- Job: backs a printed key foil and carries the control board of a laboratory instrument.
- Datum: centre of the plate's front face; x right, y up.
- Seat: a recess 146.6 x 61, 1.4 deep, with an opening of 137 x 53 in its floor. The plate is bonded to the ledge. The foil on top takes 0.3 of the depth.
- Board: 134 x 50, hung on four bought press-in M3 posts (holes of 4.2) at (±62.5, ±20.5).
- Display glass: 102 x 17, centred at (6.5, 15), passes through and ends flush with the front.
- Eleven key stems, Ø3.5, pass through: y −3.5 at x −55.5, −35.5, −8.5, 11.5, 31, 51; y −19 at x −51, −27.5, −8, 11.5, 46.5.
- Each key is pressed with up to 5 N.
- Yearly need: 2,000.

The recess settles the thickness: 1.4 deep, less 0.3 of foil, leaves 1.1. A 1 mm aluminium sheet fills it with 0.1 to spare for the bond, and takes press-in posts. The part is flat, so it is simply laser cut.

The outline is 146 x 59 with 2 mm corners. It overlaps the opening by 4.5 at the ends and 3 above and below, which gives the adhesive its ledge.

The display's window is 102.6 x 17.6, or 0.3 of play all round. The narrowest web, between this window and the upper right post hole, is 2.6. That puts the post's centre 4.7 from the window's edge, where makers of such posts ask for about 6. So a close-fitting block must fill the window while this post is pressed in, or the web may bulge toward the glass.

Key holes are Ø9 round Ø3.5 stems, so a stem that stands a little off centre can't rub, and the foil has room to give under a finger.

The part in CadQuery (millimetres):

```python
"""Keypad plate. The origin is at the centre of its back; the front face is at z = 1."""

import cadquery as cq

KEYPAD_SIZE = (146, 59)
KEYPAD_T = 1
DISPLAY = (6.5, 15)
DISPLAY_GLASS = (102, 17)
KEYS = {"temp": (-45.5, -3.5, 35), "speed": (1.5, -3.5, 35), "time": (41, -3.5, 35), "open": (-51, -19, 24),
        "cool": (-27.5, -19, 15), "short": (-8, -19, 15), "soft": (11.5, -19, 15), "start": (46.5, -19, 24)}  # x, y, width
KEY_SWITCHES = [(x + dx, y) for x, y, w in KEYS.values() for dx in ((-10, 10) if w > 30 else (0,))]
CONTROL_SCREWS = [(s * 62.5, t * 20.5) for s in (-1, 1) for t in (-1, 1)]


result = (
    cq.Workplane("XY")
    .box(*KEYPAD_SIZE, KEYPAD_T, centered=(True, True, False))
    .edges("|Z")
    .fillet(2)
    .faces(">Z")
    .workplane(origin=(0, 0, 0))
    .moveTo(*DISPLAY)
    .rect(DISPLAY_GLASS[0] + 0.6, DISPLAY_GLASS[1] + 0.6)
    .cutThruAll()
    .pushPoints(KEY_SWITCHES)
    .hole(9)
    .pushPoints(CONTROL_SCREWS)
    .hole(4.2)
)
```
